A starter battery stands on the steel floor of a mobile machine, and something has to keep its foot from sliding. A separate bar already holds it down.

- Battery: 300 x 175 mm at the foot, 200 high, 24 kg, upright edges rounded to 4 mm.
- Two upright M8 rods for the bar stand at the middle of the long sides, their centres 18 mm outside the battery.
- Sideways load in transport: 1 g, about 240 N.
- The battery must lift straight out.
- The floor is 25 mm structural steel. Oil, water and some acid get there.
- One per machine, 40 a year.

Only the foot needs holding, so a low flat frame is enough, and the battery lifts out over it. I cut it in one piece from 6 mm S355 and weld it to the floor. Four separate stops would each have to be positioned.

The window is 304 x 179 mm, which leaves 2 mm a side. With 0.3 mm a side it would be too tight for the battery to lift out warm: over 40 K the polypropylene case grows about 1.3 mm more in length than the steel, and the window would have only 0.6 mm to give. Its 2 mm corners stay clear of the battery's 4 mm edges. The rods set the rim on the long sides: their near faces are 14 mm from the battery, so the frame reaches out 10 mm and leaves 4. At the ends it reaches out 12 mm. The load of 240 N is trivial for the rim and its weld. Paint protects it together with the floor. But a closed rim would be a 6 mm dam, which keeps water and acid standing round the battery's foot. So a gap 10 mm wide goes through the middle of one end, and they run out toward the floor's edge; the frame stays in one piece. The weld stops at both sides of the gap, so that it doesn't close it.

CAD program (CadQuery, mm):

```python
"""Battery frame. z = 0 is the top of the floor; x and y are measured from the axis that the machine's upper part slews about, and BATTERY is the battery's corner there."""

import cadquery as cq

BATTERY = (170, 340)
BATTERY_SIZE = (300, 175, 200)

thick = 6

(x, y), (a, b, _) = BATTERY, BATTERY_SIZE

middle = cq.Workplane("XY", origin=(x + a / 2, y + b / 2, 0))

# a gap in the rim, toward the floor's edge; the weld leaves it open
drain = cq.Workplane("XY", origin=(x + a, y + b / 2, 0)).box(13, 10, thick, centered=(False, True, False))

# 2 mm a side lets the battery lift out warm
window = middle.rect(a + 4, b + 4).extrude(thick).edges("|Z").fillet(2)

result = (
    middle.rect(a + 24, b + 20)
    .extrude(thick)
    .edges("|Z")
    .fillet(6)
    .cut(window)
    .cut(drain)
)
```
